Where a servo motor's power lead leaves its terminal cap, the opening has to be sealed to IP65. The lead itself is held elsewhere, so no pull reaches this part, but it must not work its way out.

- Lead: round, 7 mm, axis 6.2 mm above the flat gasket on which the cap stands.
- Opening in the cap's front wall: an arch, open at the gasket, with its round top of 4.2 mm radius centred on the lead. The legs spread by 4 degrees. The wall is 1.5 mm thick.
- Behind the wall: a ceiling 11.1 mm above the gasket, and a free length of 1.7 mm at the gasket that narrows to 1.4 mm at the ceiling.
- The cap comes down from above and is screwed tight.
- Oil mist and coolant spray; 100,000 a year.

A plain ring would leave leaks at the arch's two feet. The grommet is therefore an arch itself, flat underneath, so that it seals on the cap, the lead and the gasket together. NBR stands the oil, and it is pressed in a simple two-part mould.

Its top radius is 4.4 mm, 0.2 mm more than the opening's. As the cap is screwed down, that excess is squeezed inward and closes the 7 mm hole onto the lead. The legs spread with the opening, so the cap slides over them freely, and rubs and presses only in the last 2.9 mm of its way down.

Behind the wall a rim stands out 0.8 mm and keeps the grommet from creeping outward. The rim is 1.2 mm long to fit the free length, and its top is cut flat at the ceiling. The whole part is 3 mm long.

The model, in CadQuery:

```python
"""Power grommet. Drawn with z along the lead, from its inner end."""

from math import cos, radians, sin, tan
import cadquery as cq

LEAD_IN = 0.3
CORE_DRAFT = 4
CAP_W = 21.8
CAP_H = 12.6
CAP_WALL = 1.5
GROMMET_W = 8.8
GROMMET_H = 6.2
GROMMET_L = 3
GROMMET_RIM = 0.8
POWER_LEAD_D = 7


def slope(degrees):
    return tan(radians(degrees))


def arch(grow):
    """The outline of the power grommet, grown by so much, seen along the lead."""
    radius = GROMMET_W / 2 + grow
    crown_x = radius * cos(radians(CORE_DRAFT))
    crown_y = GROMMET_H + radius * sin(radians(CORE_DRAFT))
    foot = crown_x + crown_y * slope(CORE_DRAFT)
    return (
        cq.Workplane("XY")
        .moveTo(-foot, 0)
        .lineTo(foot, 0)
        .lineTo(crown_x, crown_y)
        .threePointArc((0, GROMMET_H + radius), (-crown_x, crown_y))
        .close()
    )


rim_l = GROMMET_L - CAP_WALL - LEAD_IN
above_cap = (
    cq.Workplane("XY")
    .box(CAP_W, CAP_H, rim_l, centered=(True, False, False))
    .translate((0, CAP_H - CAP_WALL, 0))
)
grommet = (
    arch(GROMMET_RIM)
    .extrude(rim_l)
    .cut(above_cap)
    .union(arch(0).extrude(GROMMET_L))
    .cut(
        cq.Workplane("XY")
        .center(0, GROMMET_H)
        .circle(POWER_LEAD_D / 2)
        .extrude(GROMMET_L)
    )
)

result = grommet
```
